Fitters reach into a robot's hollow forearm to lead its cables and clamp them. In service the opening must be shut against paint mist.

- The opening is 120 × 76 mm with 24 mm corner radii, in a flat cast aluminium flank.
- Four M5 threads surround it, at ±70 and ±48 mm from its centre.
- Someone may lean on the closure with 100 N; it should not give by more than 1 mm.
- It is wiped down with water, and comes off with one ordinary key.
- Yearly need: 120.

The flank is flat, so a flat plate closes it and no tool or bend is needed. It is laser-cut from 3 mm 5052 sheet, which stands wet wiping and is painted.

The plate is 160 × 116 mm and laps the opening by 20 mm all round. The screws sit at its corners, 10 mm in from the edges. Corners have a 10 mm radius, and the holes are 5.5 mm for M5.

Taken as a strip between screws 140 mm apart, the plate gives 100 × 140³ / (48 × 70,000 × 261) = 0.3 mm under a leaning hand. There is no gasket: the lap keeps mist out, but it would not hold back a water jet.

CAD program (build123d, mm):

```python
"""Forearm cover."""

from math import dist, radians, tan
from typing import NamedTuple
from build123d import *

def corners(x, y, about=(0, 0)):
    return [(about[0] + i * x, about[1] + j * y) for i, j in ((1, 1), (-1, 1), (-1, -1), (1, -1))]


HAND_HOLE = (120, 76)
HAND_LAP = 20
HAND_COVER = 3
PITCH = {3: 0.5, 4: 0.7, 5: 0.8, 6: 1, 8: 1.25, 10: 1.5, 12: 1.75, 16: 2}
CLEAR = {3: 3.4, 4: 4.5, 5: 5.5, 6: 6.6, 8: 9, 10: 11, 12: 13.5, 16: 17.5}
SINK = {4: 8, 5: 10, 6: 11, 8: 14.5, 10: 17.5, 12: 20}
UP = (0, 0, 1)


class Holes(NamedTuple):
    """Like holes: their mouths, the way that these face, diameter and depth."""

    at: list
    out: tuple
    d: float
    depth: float
    kind: str = "drill"  # drill, tap, ream, spot (a spot face), or seat: flat-bottomed, with a lead-in
    blind: bool = False
    sink: float = 0  # depth of a counterbore
    head: float = 0  # its diameter
    fine: float = 0  # a thread's pitch, if it is not coarse
    jig: bool = False  # a jig's drill has a point of 118 degrees, not 140, and its reamer goes right down

    @property
    def pitch(self):
        return self.fine or PITCH[self.d]

    def places(self, lift=0):
        return [Plane(Vector(p) + Vector(self.out) * (lift - self.sink), z_dir=self.out).location for p in self.at]


def on(points, z):
    return [(x, y, z) for x, y in points]


def clearance(at, out, m, depth, sink=0):
    return Holes(at, out, CLEAR[m], depth, sink=sink, head=SINK[m] if sink else 0)


def tap_drill(m, pitch=0):
    return round(m - (pitch or PITCH[m]) + 0.01, 1)


def chamfered(profile):
    """The corners of a turned profile (radius, z), where a third number breaks the corner by so much."""
    points = []
    for k, p in enumerate(profile):
        ends = (profile[k - 1], profile[(k + 1) % len(profile)]) if len(p) > 2 else ()
        points += [tuple(u + (v - u) * p[2] / dist(p[:2], q[:2]) for u, v in zip(p[:2], q)) for q in ends] or [p]
    return points


def spun(profile):
    return Solid.revolve(Face(Wire.make_polygon([(r, 0, z) for r, z in chamfered(profile)])), 360, Axis.Z)


def drill(*sets):
    """Cuts sets of holes; a blind one runs on past its thread or reamed length, and ends in the drill's point."""
    for h in sets:
        r, mouth = h.d / 2, [(h.head / 2, 0), (h.head / 2, -h.sink), (h.d / 2, -h.sink)] if h.sink else [(h.d / 2, 0)]
        if h.kind == "seat":
            mouth = [(r + 0.8, 0), (r, -0.8)]
        floor = [(0, -h.depth)]
        if h.blind:
            core, end = (tap_drill(h.d, h.pitch) / 2, h.depth + 3 * h.pitch) if h.kind == "tap" else (r - 0.1 * (not h.jig), h.depth + 1.5)
            floor = [(core, -h.depth), (core, -end), (0, -end - core * tan(radians(31 if h.jig else 20)))]
        cutter = spun([(0, 1), (mouth[0][0], 1), *mouth, (r, -h.depth), *floor])
        add([cutter.moved(place) for place in h.places(h.sink)], mode=Mode.SUBTRACT)


HAND_BOLTS = corners((HAND_HOLE[0] + HAND_LAP) / 2, (HAND_HOLE[1] + HAND_LAP) / 2)


def lift(z):
    return Pos(0, 0, z)


with BuildPart() as cover:
    with BuildSketch():
        RectangleRounded(HAND_HOLE[0] + 2 * HAND_LAP, HAND_HOLE[1] + 2 * HAND_LAP, 10)
    extrude(amount=HAND_COVER)
    drill(clearance(on(HAND_BOLTS, HAND_COVER), UP, 5, HAND_COVER))

result = cover.part
```
